The swivelling mast of a trailer mover stands in this piece, which rises from a steel base plate. Taking the plate's top as zero, the mast brings 2,300 N sideways at up to 331 mm; its 2,950 N of weight goes through a loose bronze disc, 42 mm across and 2 mm thick, straight to the plate. Above the disc comes a bronze bush 48 mm outside and 40.5 mm long. Four M8 studs at 33 mm height must reach through, 90 degrees apart, into a groove in the mast. There is room for a radius of 40 mm, and the mast's collar passes at 50 mm height. Rain and hose water get in, and leave through a 16 mm hole in the middle of the disc and an 8 mm hole in the plate under it. 1,200 a year.

The side load makes 2,300 N × 331 mm = 761 N·m at the foot, so this is a short, stout tube. With 60 mm outside and 48 mm inside, its section modulus is 12,500 mm³ and the stress is 61 MPa. S355 carries that and welds directly to the plate; a 4 mm blend rounds the foot where the weld runs. That weld is the weaker section: its hollow throat is 2.25 mm thick, which gives π × 30² × 2.25 = 6,360 mm³ and 120 MPa, half of the 240 MPa or so that a fillet weld in S355 may carry.

I turn it from thick tube, 43 mm high, so the rim ends 0.5 mm above the bush and 7 mm below the collar. The 48 mm bore stops 2 mm above the plate. Below that it narrows to 44 mm, which leaves a ledge for the bush and a pocket where the 42 mm disc lies free. A 0.7 mm chamfer at the rim leads the bush in as it is pressed. Before that, socket and plate are welded and then zinc-plated together, against the water.

The four M8 threads go through the 6 mm wall, 10 mm under the rim.

The model, in CadQuery:

```python
"""Socket."""

import math

import cadquery as cq

CHANNEL_Z = 161
PLATE_T = 8
SOCKET_Z = CHANNEL_Z + PLATE_T
SOCKET_D, SOCKET_BORE, SOCKET_H, KNOB_Z = 60, 44, 43, 202
BEAD, BEAD_TOE = 4, 0.8  # the weld round the socket's foot is drawn as a turned blend
THRUST_T = 2
LINER_D = 48

r, bore, seat = SOCKET_D / 2, SOCKET_BORE / 2, LINER_D / 2
bead_mid = BEAD * (1 - math.sqrt(0.5))
socket = (
    cq.Workplane("XZ")
    .polyline([
        (r, BEAD_TOE + BEAD), (r, SOCKET_H - 0.5), (r - 0.5, SOCKET_H), (seat + 0.7, SOCKET_H), (seat, SOCKET_H - 0.7), (seat, THRUST_T), (bore, THRUST_T),
        (bore, 0), (r + BEAD, 0), (r + BEAD, BEAD_TOE),
    ])
    .threePointArc((r + bead_mid, BEAD_TOE + bead_mid), (r, BEAD_TOE + BEAD))
    .close()
    .revolve(360, (0, 0), (0, 1))
)
for plane in ("YZ", "XZ"):
    knob_holes = cq.Workplane(plane, origin=(0, 0, KNOB_Z - SOCKET_Z)).circle(4).extrude(r + 1, both=True)  # M8
    socket = socket.cut(knob_holes)

result = socket
```
